At the root of a robot's forearm, a reducer's case bolts to the elbow housing and its output turns the forearm. Design the stationary ring round the output. It holds the grease seal and lies under the screws that fix the case.

Measure from the front of the case's flange. The flange is 147 mm across and 11 thick, with twelve 5.5 mm holes on a 132 circle; M5 threads in the housing lie behind them. In front, the case continues 115 across for 13 mm. The turning hub has a 100 mm journal from 14 to 24 mm, then widens to 134. The seal is 100 x 120 x 8. The housing's round nose behind the flange is 153 across. A 6 mm gauge pin must locate in the rim at 225 degrees from one of these holes, counter-clockwise as seen from the front, to set the axis to zero. The joint sees up to 1,030 N m of tilt. Splashes and dust outside; 400 per year.

This ring is clamped in the joint, so its faces must be parallel and its bores concentric. It is turned from 6061-T6, drilled, and painted on the outside only: a coat of 0.05 mm would more than fill the 0.02 mm of play round the case. The clamped face, the bores, the screws' seats and the gauge hole stay bare.

A 115.04 mm bore, 13.5 mm deep, centres it on the case, and the 120 mm seal seat is turned true to it. The ring stands 23 mm out from the flange, and is 33.5 mm long with its skirt, so the seal lies on the journal from 15 to 23 mm and the hub's wide part passes with 1 mm to spare.

A skirt, 153 mm outside, covers the flange and continues the housing's outline. It stops 0.5 mm short of the housing, so the screws clamp the flange and not the skirt. Bare metal alone would let grease creep out between the ring's face and the flange, and water in. So both are wiped free of grease at assembly, and a bead of anaerobic flange sealant goes on the 5 mm of face between the bore and the screw holes. There it also stops water that comes down those holes. It lets the metal touch, so the ring still sits parallel.

Twelve M5 screws pass through ring and flange. At 1,030 N m the most loaded one sees 4 × 1,030 / (12 × 0.132) = 2.6 kN. Their heads are sunk 9 mm, clear of the hub. That leaves only 1.25 mm to the seal seat, so the counterbores must be well placed. The gauge hole lies between two screws.

CAD program (build123d, mm):

```python
"""Collar."""

import math
from dataclasses import dataclass
from build123d import *

X, Y, Z = Vector(1, 0, 0), Vector(0, 1, 0), Vector(0, 0, 1)
LEAD_IN = 0.5
PITCH = {3: 0.5, 4: 0.7, 5: 0.8, 6: 1, 8: 1.25, 10: 1.5, 12: 1.75}  # ISO 261 coarse
CLEAR = {3: 3.4, 4: 4.5, 5: 5.5, 6: 6.6, 8: 9, 10: 11, 12: 13.5, 16: 18}
CAP_HEAD = {3: 5.5, 4: 7, 5: 8.5, 6: 10, 8: 13, 10: 16, 12: 18}  # ISO 4762


def on(point, out):
    """The plane through point that looks along out."""
    side = Y if abs(out.X) > 0.5 else X
    return Plane(point, x_dir=side - out * side.dot(out), z_dir=out)


def polar(radius, degrees):
    return radius * math.cos(math.radians(degrees)), radius * math.sin(math.radians(degrees))


def bolt_circle(centre, out, across, count, start=0):
    return [on(centre, out).from_local_coords(polar(across / 2, start + 360 * k / count)) for k in range(count)]


def path(corners, inset=0):
    """Lines (a, b) and arcs (a, middle, b) counter-clockwise through corners (u, v) or (u, v, radius), moved inward by inset."""
    if sum(a[0] * b[1] - a[1] * b[0] for a, b in zip(corners, corners[1:] + corners[:1])) < 0:
        corners = corners[::-1]
    bends = []
    for before, here, after in zip(corners[-1:] + corners[:-1], corners, corners[1:] + corners[:1]):
        come, go = (Vector(*here[:2]) - Vector(*before[:2])).normalized(), (Vector(*after[:2]) - Vector(*here[:2])).normalized()
        half = math.atan2(come.cross(go).Z, come.dot(go)) / 2
        inward, sense = Z.cross(come + go).normalized(), math.copysign(1, half)
        corner = Vector(*here[:2]) + inward * inset / math.cos(half)
        radius = max(here[2] - sense * inset, 0.2) if len(here) > 2 and here[2] else 0
        reach = radius * abs(math.tan(half))
        bends.append((corner - come * reach, corner + inward * sense * radius * (1 / math.cos(half) - 1), corner + go * reach))
    pieces = [piece for bend, following in zip(bends, bends[1:] + bends[:1]) for piece in (bend, (bend[2], following[0]))]
    return [piece for piece in pieces if (piece[0] - piece[-1]).length > 1e-6]


def outline(corners, inset=0):
    """The face within that path; a plain number is a circle's diameter."""
    if isinstance(corners, (int, float)):
        return Face(Wire.make_circle(corners / 2 - inset))
    return Face(Wire([Edge.make_three_point_arc(*p) if len(p) == 3 else Edge.make_line(*p) for p in path(corners, inset)]))


def turned(profile, plane=Plane.XY):
    """A section (r, z) turned about the plane's normal."""
    with BuildPart() as body:
        revolve(plane * (Plane.XZ * outline(profile)), Axis(plane.origin, plane.z_dir))
    return body.part


class Radius(float):
    """Stands for a chamfer's size at a corner that is rounded."""


def chamfered(profile):
    """The section with each corner (r, z, size) cut off by that size."""
    out = []
    for before, here, after in zip(profile[-1:] + profile[:-1], profile, profile[1:] + profile[:1]):
        if isinstance(here[-1], Radius):
            out.append(here)
            continue
        for other in (before, after) if len(here) > 2 else (None,):
            share = here[2] / math.dist(here[:2], other[:2]) if other else 0
            out.append(tuple(a + (b - a) * share for a, b in zip(here[:2], other or here)))
    return out


@dataclass
class Holes:
    """Holes of one kind: their mouths, the way these look, and their sizes. kind: drilled, tapped or reamed."""

    at: list
    out: Vector
    d: float
    depth: float
    kind: str = "drilled"
    through: bool = False
    counterbore: tuple = None
    fine: float = None

    @property
    def pitch(self):
        return self.fine or PITCH[self.d]

    @property
    def core(self):
        """Diameter and depth of the drill that goes first."""
        d = {"tapped": lambda: round(self.d - self.pitch + 0.001, 1), "reamed": lambda: round(self.d - (0.2 if self.d <= 13 else 0.5), 1), "drilled": lambda: self.d}[self.kind]()
        return d, self.depth + (0 if self.through or self.kind == "drilled" else 2 * self.pitch if self.kind == "tapped" else 1)

    def cut(self):
        section, top = [(0, 0)], 0
        for d, depth in filter(None, [self.counterbore, (self.d, self.depth), self.core]):
            if depth > top:
                section, top = section + [(d / 2, -top), (d / 2, -depth)], depth
        hole = turned(section + [(0, -top)])
        with Locations(*[on(p, self.out) for p in self.at]):
            add(hole, mode=Mode.SUBTRACT)

    def heads(self, grip=0):
        """Where screws stand whose heads bear grip above these mouths, or in their counterbores."""
        rise = grip - (self.counterbore[1] if self.counterbore else 0)
        return [Location(on(p + self.out * rise, self.out)) for p in self.at]

    def threads(self):
        return [{"male": False, "d": self.d, "pitch": self.pitch, "from": tuple(p), "to": tuple(p - self.out * self.depth)} for p in self.at]


def clearance(at, out, m, depth, sunk=0):
    return Holes(at, out, CLEAR[m], depth, through=True, counterbore=(CAP_HEAD[m] + (0.5 if m < 5 else 1), sunk) if sunk else None)


def machine(*features):
    for feature in features:
        feature.cut()


def shaped(section, *features):
    """A turned piece: its section (r, z, chamfer), then its holes and flats."""
    with BuildPart() as piece:
        add(turned(chamfered(section)))
        machine(*features)
    return piece.part


@dataclass(frozen=True)
class Reducer:
    """Reducer with its own output bearing. Its heights count from the flange's back, and the output looks up. The ring's own z = 0 is the flange's front."""

    name: str
    ratio: float
    flange: tuple  # diameter, thickness
    bolts: tuple  # circle, count, screw
    back: tuple  # diameter and depth of the body below the flange
    front: tuple  # diameter and height of the body above it
    output: tuple  # diameter and height of the output's face
    output_bolts: tuple  # circle, count, screw, thread depth
    shaft: int  # diameter of the input where it passes through
    grams: tuple  # case, output, input
    dowel: tuple  # circle and angle of the dowel hole in the output
    pilot: tuple = None  # diameter and height of a spigot on the output; a recess if negative


ROLL_UNIT = Reducer("strain wave reducer, size 32, hollow flanged input, 50 to 1, 76 N m", 50, (147, 11), (132, 12, 5), (115, 32), (115, 24), (97, 25), (72, 12, 5, 10), 44, (2050, 2000, 310), (72, 0), (56, -3))
GAUGE_PIN = 6


def gauge_hole(at, out):
    return Holes([at], out, GAUGE_PIN, GAUGE_PIN, "reamed")


def rim_gauge_hole(across, degrees, z):
    return gauge_hole(Vector(*polar(across / 2, degrees), z), Vector(*polar(1, degrees)))


COLLAR_D = 150
COLLAR_SKIRT_D = 153
COLLAR_L = 23
ROLL_SEAL, COLLAR_SKIRT = (100, 120, 8), ROLL_UNIT.flange[1] - 0.5
# The face on the flange, at z = 0, gets a bead of anaerobic flange sealant between the bore and the screw holes.
COLLAR_SECTION = [(ROLL_UNIT.flange[0] / 2 + 0.25, -COLLAR_SKIRT, LEAD_IN), (COLLAR_SKIRT_D / 2, -COLLAR_SKIRT, LEAD_IN), (COLLAR_SKIRT_D / 2, 3, 1), (COLLAR_D / 2, 3), (COLLAR_D / 2, COLLAR_L, 1), (ROLL_SEAL[1] / 2, COLLAR_L, LEAD_IN),
                  (ROLL_SEAL[1] / 2, COLLAR_L - ROLL_SEAL[2]), (55, COLLAR_L - ROLL_SEAL[2]), (55, 13.5), (ROLL_UNIT.front[0] / 2 + 0.02, 13.5), (ROLL_UNIT.front[0] / 2 + 0.02, 0, LEAD_IN), (ROLL_UNIT.flange[0] / 2 + 0.25, 0)]
COLLAR_HOLES = clearance(bolt_circle(Z * COLLAR_L, Z, *ROLL_UNIT.bolts[:2]), Z, 5, COLLAR_L, sunk=9)
ROLL_GAUGE_WAY = 225  # degrees from the first screw, midway between two others
COLLAR_GAUGE_HOLE = rim_gauge_hole(COLLAR_D, ROLL_GAUGE_WAY, COLLAR_L - 8)

result = shaped(COLLAR_SECTION, COLLAR_HOLES, COLLAR_GAUGE_HOLE)
```
